In a drone's payload bay a 4 mm plywood plate slides in sideways over two rails, and its far edge has to be located and kept down there without any fastener to reach. Two of these parts stand on the far rail, 144 mm apart. The rail is 12 mm wide and has an M4 thread under each, for a screw 16 mm long from above. The plate comes with open slots, 9.3 mm wide with round ends, that run on to the parts. From the part's axis to the plate's edge, 6 mm on, each slot widens to 15.3 mm, to find the part sideways. The payload's case begins 10 mm from the screw's axis. In a 3 g gust each part holds the plate down against 45 N. With 60 aircraft a year, 120 are needed.

A headed post does both jobs: its neck stops the slot and its head holds the plate down. The neck is 9 mm in diameter, 0.3 mm under the slot, and 4.3 mm high, 0.3 mm over the plate, so the plate slides without rattling much. The head is 16 mm across, which leaves 2 mm to the payload's case.

The crew can't see the far edge, so the head's underside is coned at 45° over its outer 1.5 mm and leads a plate that comes in slightly high. Inside the cone a flat ring bears on the plywood.

The part is round throughout, so it is turned from 6061 bar. The neck only stands on the rail, so the screw takes the 45 N, about 5 MPa on the 8.8 mm² of an M4 thread. The neck bears the screw's clamping: 4 kN on the 48 mm² around its 4.5 mm bore is 84 MPa, about a third of the yield of 6061-T6. At 8 mm total height, the 16 mm screw still has 8 mm of thread in the rail.

CAD program (OpenSCAD, mm):

```openscad
// Payload stud. Its head is coned below, and leads the plate in.

$fn = 96;

floor_ply = 4;

// the plate's far edge slides under two studs
stud_d = 9;
stud_head_d = 16;
stud_h = 8;
stud_lead = 1.5;
stud_play = 0.3;

clearance = 4.5;  // M4
stud_neck = floor_ply + stud_play;

bore = clearance / 2;
head = stud_head_d / 2;

// A piece turned about z from its outline in radius and z.
module turned(points) {
    rotate_extrude() polygon(points);
}

turned([
    [bore, 0],
    [stud_d / 2, 0],
    [stud_d / 2, stud_neck],
    [head - stud_lead, stud_neck],
    [head, stud_neck + stud_lead],
    [head, stud_h],
    [bore, stud_h]
]);
```
